Job: the upper surface of the left outer wing of a survey drone, from the wing joint to the tip joint 1,155 mm out.

Its outside follows the wing's lines. The trailing edge is straight; the chord is 292 at the joint and 203 at the tip end. Along its leading and trailing edges the skin meets the lower one in the flat chord plane. Inside, it lies on ribs, a web and foam cores that back nearly all of it, round a carbon spar that hardly grows with heat.

An aileron fills the trailing edge from 515 to 1,108 out. It hinges 60 ahead of that edge, has a nose of 8 radius, swings 20° both ways, and needs room to grow lengthwise. A lamp 10 across stands out of the leading edge at 1,132.

The air load averages 0.75 kPa at worst, at -40 to 60 °C. Low mass matters. We build 150 a year.

Foam behind the sheet keeps it from buckling, so the skin can be thin. I vacuum-form it in ASA from 0.9 sheet to about 0.7, which makes roughly 0.2 kg. ASA also bears sunlight. One tool serves all 150 a year.

The parting plane is the chord plane, so the shape is an open, shallow tray that lifts off its tool. The sheet runs on past the rim as a skirt and is routed off 0.09 above the plane, half the glue line to the lower skin.

The aileron's notch leaves 1.8 free at each end. It reaches 65.6 ahead of the trailing edge, so the skin still covers part of the aileron's nose. Its corners are rounded to 1.5, since a sharp corner in thin sheet starts cracks. A 10.2 cut in the leading edge clears the lamp.

The model, in build123d:

```python
"""Left upper wing skin. It is drawn as the right one and mirrored at the end, so the tip lies toward -x.

x = 0 is the wing joint and z = 0 the chord plane; y points forward, with the trailing edge at -206.
"""

import functools
import math
from build123d import *

NOSE = 492
WING_TE = -206
SKIN_WALL = 0.7
TAIL_WALL = 0.73
BLUNT = 0.8  # each skin's outside stands this far off the parting plane at a trailing edge
RIM = 0.09  # each skin's rim stands this far off the parting plane: half the glue line
WING = [(0, 86, WING_TE, 0), (230, 86, WING_TE, 0), (460, 84, WING_TE, 0), (650, 77, WING_TE, 0), (840, 63, WING_TE, 0), (1010, 37, WING_TE, 0),
        (1155, -3, WING_TE, 0), (1250, -48, -207, 5), (1330, -101, -210, 17), (1378, -143, -212, 29), (1401, -178, -212, 36)]
PANEL = 1155  # the formed skins end here, and the upturned tip is bonded on
WING_UP, WING_DOWN = 0.088, 0.035  # depth of the section above and below its chord, as shares of the chord
AILERON = (515, 1108, -146)  # from, to, y of the hinge
TAIL_ROOT, TAIL_TE, TAIL_DEPTH = 42.5, -939, 0.061
TAIL = [(TAIL_ROOT, -733, TAIL_TE, 1), (170, -754, TAIL_TE, 1), (300, -775, TAIL_TE, 1), (420, -795, TAIL_TE, 1), (465, -806, TAIL_TE, 1),
        (500, -828, TAIL_TE, 1), (519, -849, TAIL_TE, 0.75), (528, -874, TAIL_TE, 0.2)]
TAIL_PANEL = 500  # the formed skins end here, and the rounded tip is bonded on
END_GAP = 2  # at each end of a control surface, which is held at its middle and grows 1 each way at 60 C
RUDDER = (80, TAIL_PANEL - END_GAP, -893)  # from, to, y of the hinge
PLY = 3
PLAY = 0.1  # on each side of a slot or a glued edge
SURFACES = {"aileron": (*AILERON, 3.4, 8, WING_TE), "ruddervator": (*RUDDER, 0, 5.7, TAIL_TE)}  # from, to, hinge y, hinge z, nose radius, trailing edge
SERVO = (30, 36, 15)
SERVO_SHAFT = 9
LINK = 69
LINK_TILT = 2.4
TRAY = (-26, 32)
TRAY_HALF = 27
LIGHT_X = 1132
LIGHT_D = 10


def fair(rows, at):
    """The row whose first value is at, on curves through the rows that never overshoot them."""
    rows = sorted(rows)
    k = min(max(sum(r[0] <= at for r in rows) - 1, 0), len(rows) - 2)
    rate = lambda i, c: (rows[i + 1][c] - rows[i][c]) / (rows[i + 1][0] - rows[i][0])

    def slope(i, c):
        p, q = rate(max(i - 1, 0), c), rate(min(i, len(rows) - 2), c)
        return 2 * p * q / (p + q) if p * q > 0 else 0

    h = rows[k + 1][0] - rows[k][0]
    t = (at - rows[k][0]) / h
    return [(1 + 2 * t) * (1 - t) ** 2 * rows[k][c] + t * (1 - t) ** 2 * h * slope(k, c) + t * t * (3 - 2 * t) * rows[k + 1][c] + t * t * (t - 1) * h * slope(k + 1, c) for c in range(1, len(rows[0]))]


def spaced(u):
    """0 to 1, in the finest steps at the leading edge, where a section turns fastest."""
    return (1 - math.cos(2.8 * u)) / (1 - math.cos(2.8))


def aerofoil(t):
    """The NACA four-digit thickness at the share t of the chord, 1 at its deepest."""
    t = min(max(t, 0), 1)
    return max(10 * (0.2969 * t**0.5 - 0.126 * t - 0.3516 * t**2 + 0.2843 * t**3 - 0.1036 * t**4), 0)


def wing_depth(t, side):
    """The cambered wing section above (1) or below (-1) its chord, as a share of the chord."""
    return aerofoil(t) * (WING_UP if side > 0 else WING_DOWN * (1 + (1 - min(max(t, 0), 1)) ** 8))


def wing_point(x, u, side):
    front, rear, rise = fair(WING, x)
    t = spaced(u)
    return Vector(x, front + (rear - front) * t, rise + side * ((front - rear) * wing_depth(t, side) + BLUNT * t))


def tail_point(x, u, side):
    front, rear, full = fair(TAIL, x)
    t = spaced(u)
    return Vector(x, front + (rear - front) * t, side * ((front - rear) * full * TAIL_DEPTH * aerofoil(t) + BLUNT * t))


def skin_row(point, s, side, inward, count=24, skirt=2):
    """Points of the section s, inward from the outside of a skin. Skirt more points at each end run on past the rim, as the sheet does on its tool."""

    def at(s, k):
        end = min(max(k, 0), count)
        rim = point(s, end / count, side)
        return rim + (rim - point(s, abs(end - 1) / count, side)) * abs(k - end) if k != end else rim

    return [at(s, k) - (at(s, k + 0.5) - at(s, k - 0.5)).cross(at(s + 0.001, k) - at(s - 0.001, k)).normalized() * side * inward for k in range(-skirt, count + skirt + 1)]


def curve(points):
    return Edge.make_spline(points, parameters=list(range(len(points))))


def band(outer, inner):
    """The section of a skin between two rows of points."""
    return Wire([curve(outer), Edge.make_line(outer[-1], inner[-1]), curve(inner[::-1]), Edge.make_line(inner[0], outer[0])])


def squared(row, axis, value):
    """A row laid flat into the plane where x (0), y (1) or z (2) has that value."""
    return [Vector(*(value if k == axis else v for k, v in enumerate(p))) for p in row]


def between(start, end, count):
    return [start + (end - start) * k / count for k in range(count + 1)]


def wing_rows(side, inward):
    rows = [skin_row(wing_point, x, side, inward) for x in between(0, PANEL, 10)]
    return [squared(rows[0], 0, 0), *rows[1:-1], squared(rows[-1], 0, PANEL)]


def tail_rows(side, inward):
    rows = [skin_row(tail_point, TAIL_ROOT + (TAIL_PANEL - TAIL_ROOT) * (s + 0.15 * math.sin(math.pi * s)), side, inward, 20, 3) for s in between(0, 1, 24)]
    return [squared(rows[0], 0, TAIL_ROOT), *rows[1:-1], squared(rows[-1], 0, TAIL_PANEL)]


@functools.cache
def lofted(rows, side, wall, *more):
    """A skin with its skirt: its outside, and the same wall further in."""
    return Solid.make_loft([band(outer, inner) for outer, inner in zip(rows(side, 0, *more), rows(side, wall, *more))])


def sliced(shape, axis, *limits):
    """What lies between two limits along x (0), y (1) or z (2)."""
    size, corner = zip(*((max(limits) - min(limits), min(limits)) if k == axis else (4000, -2000) for k in range(3)))
    return (shape & Solid.make_box(*size, Plane(corner))).solid()


def panel_wall(point):
    return SKIN_WALL if point is wing_point else TAIL_WALL


def panel_skin(point, side):
    return lofted(wing_rows if point is wing_point else tail_rows, side, panel_wall(point))


ALONG_Y = Rot(-90, 0, 0)


def hinge_place(surface):
    """On the hinge line, in the plane of the servo's middle."""
    start, _, y, z, *_ = SURFACES[surface]
    return Pos(start - END_GAP + PLAY - TRAY[0], y, z)


def servo_place(surface):
    return hinge_place(surface) * Rot(-LINK_TILT, 0, 0) * Pos(0, LINK - SERVO_SHAFT, 0)


def cove(surface):
    """y of the skins' edge ahead of a control surface, and of the web behind which its nose turns."""
    _, _, y, _, r, _ = SURFACES[surface]
    return y + 0.7 * r, y + r + 1.5 + PLY / 2


def skin_openings(surface, side):
    """Seen from above: the notch for the control surface, and the servo's opening in the lower skin."""
    start, end, *_, rear = SURFACES[surface]
    end += END_GAP - 0.2 if surface == "aileron" else 12
    start, front, servo = start - END_GAP + 0.2, cove(surface)[0], (servo_place(surface) * Pos(sum(TRAY) / 2, 0, -SERVO[2] / 2)).position
    with BuildSketch() as sketch:
        with Locations(((start + end) / 2, (front + rear - 12) / 2)):
            RectangleRounded(end - start, front - rear + 12, 1.5)
        if side < 0:
            with Locations((servo.X, servo.Y)):
                RectangleRounded(TRAY[1] - TRAY[0] + 0.8, 2 * TRAY_HALF + 1, 3)
    return sketch.sketch


LIGHT = Pos(LIGHT_X, fair(WING, LIGHT_X)[0], 1) * ALONG_Y


@functools.cache
def skin(surface, side):
    blank = panel_skin(wing_point if surface == "aileron" else tail_point, side)
    openings = skin_openings(surface, side)
    with BuildPart() as part:
        add(sliced(sliced(blank, 2, side * RIM, side * 50), 1, SURFACES[surface][-1], NOSE))
        extrude(openings, amount=40, both=True, mode=Mode.SUBTRACT)
        if surface == "aileron":
            with Locations(LIGHT):
                Cylinder(LIGHT_D / 2 + PLAY, 40, mode=Mode.SUBTRACT)
    return part.part


shape = skin("aileron", 1)

with BuildPart() as part:
    add(shape)
    mirror(about=Plane.YZ, mode=Mode.REPLACE)

result = part.part
```
